- Rear half of a clamp that locks a sliding tube to the fixed tube it slides in. It also holds the spring pin that catches the slide.
- Datum: tube axis, top of the fixed tube z = 0.
- Fixed tube: 50.8 mm, slit at its top. Sliding tube: 47.7 mm, rising out of it. Its 50.8 mm shoulder must rest at z = 15 when fully down.
- Front half: M4 screws on the z = 0 plane, 33.5 mm either side of the axis. It grips the same tubes and carries a clip outside; 2,000 a year as well.
- Plunger: M8 thread 5.3 long under a hexagon, 5 mm pin standing 7.9 beyond the hexagon, 4 mm stroke. Its holes in the sliding tube line up at z = 7.5; the pin should reach 21.6 mm from the axis.
- Holds about 40 N of weight, or about 75 N upward when the product is lifted by its top. 2,000 a year.

Two diameters, two ears and a plunger boss would take long milling, and there are two such halves in every product. One die-casting die makes 4,000 identical A380 castings a year, and the holes drilled afterwards make each a front or a rear.

The bore steps at mid-height: 50.8 mm below for the fixed tube, 47.75 mm above for the slide. The die parts at that step, so both bores open outward with the draft. The upper edge is the ledge for the slide's shoulder.

The wall is 3.5 mm and the ears 5 mm, which gives seven turns of M4. The halves stay 2 mm apart so the screws can pull. With 500 N a screw, half of it on the slide, two faces at a friction of 0.15 hold 150 N against the 75 N of lifting.

The plunger's pad lies 29.5 mm from the axis: 21.6 plus the pin's 7.9. Pulled back 4 mm, the pin clears the tube.

The model, in FreeCAD:

```python
"""Clamp rear. Here z = 0 is its lower edge, so the top of the fixed tube lies at z = 15; COLUMN_TOP, CLAMP_TOP and PIN_Z are heights above the floor."""

import math
import FreeCAD as App
import Part
from FreeCAD import Vector

DRAFT = 0.6
TUBE_D = 50.8
COLUMN_TOP = 660
SLIDE_D = 47.7
CLAMP_H, CLAMP_WALL, CLAMP_GAP, EAR_T, EAR_Y, CLAMP_SCREW_Y = 30, 3.5, 2, 5, 38, 33.5
CLAMP_TOP = COLUMN_TOP + CLAMP_H / 2
CLAMP_PAD_X, CLAMP_PAD_W = 29.5, 16
PIN_Z = CLAMP_TOP - 7.5


def rounded_rectangle(width, length, radius, z):
    x, y = width / 2 - radius, length / 2 - radius
    corners = [(x, y), (-x, y), (-x, -y), (x, -y)]
    arcs = [Part.makeCircle(radius, Vector(cx, cy, z), Vector(0, 0, 1), 90 * i, 90 * (i + 1))
            for i, (cx, cy) in enumerate(corners)]
    edges = []
    for i, arc in enumerate(arcs):
        following = arcs[(i + 1) % 4]
        edges += [arc, Part.makeLine(arc.valueAt(arc.LastParameter), following.valueAt(following.FirstParameter))]
    return Part.Wire(edges)


def drafted_block(width, length, radius, height, inset):
    """A rounded rectangle carried up from z = 0, each side moving in by the inset."""
    return Part.makeLoft([
        rounded_rectangle(width, length, radius, 0),
        rounded_rectangle(width - 2 * inset, length - 2 * inset, radius - inset, height),
    ], True, True)


def clamp_half(bore):
    """Half the clamp's height, from its middle at z = 0 upwards, narrowing by the draft."""
    height = CLAMP_H / 2
    inset = height * math.tan(math.radians(DRAFT))
    outer = TUBE_D / 2 + CLAMP_WALL
    body = Part.makeCone(outer, outer - inset, height)
    ears = drafted_block(CLAMP_GAP + 2 * EAR_T, 2 * EAR_Y, 1.5, height, inset)
    plunger_pad = drafted_block(2 * CLAMP_PAD_X, CLAMP_PAD_W, 1, height, inset)
    body = body.multiFuse([ears, plunger_pad]).removeSplitter()

    # the seam of the bore lies on the side that is cut away
    inside = Part.makeCone(bore / 2, bore / 2 + inset, height)
    inside.rotate(Vector(0, 0, 0), Vector(0, 0, 1), 180)
    body = body.cut(inside)

    x, y = CLAMP_PAD_X + 10, EAR_Y + 10
    rear = Part.Face(Part.makePolygon([
        Vector(CLAMP_GAP / 2, -y, 0),
        Vector(x, -y, 0),
        Vector(x, -y, height),
        Vector(CLAMP_GAP / 2 + inset, -y, height),
        Vector(CLAMP_GAP / 2, -y, 0),
    ])).extrude(Vector(0, 2 * y, 0))
    return body.common(rear)


lower = clamp_half(TUBE_D).mirror(Vector(0, 0, 0), Vector(0, 0, 1))
upper = clamp_half(SLIDE_D + 0.05)
clamp = lower.fuse(upper).removeSplitter()
clamp = clamp.translated(Vector(0, 0, CLAMP_H / 2))

holes = [
    Part.makeCylinder(4 / 2, EAR_T + 2, Vector(CLAMP_GAP / 2 + EAR_T + 1, side * CLAMP_SCREW_Y, CLAMP_H / 2), Vector(-1, 0, 0))
    for side in (-1, 1)
]
holes.append(Part.makeCylinder(8 / 2, 6.5, Vector(CLAMP_PAD_X, 0, PIN_Z - CLAMP_TOP + CLAMP_H), Vector(-1, 0, 0)))  # for the plunger

result = clamp.cut(holes)
Part.show(result)
```
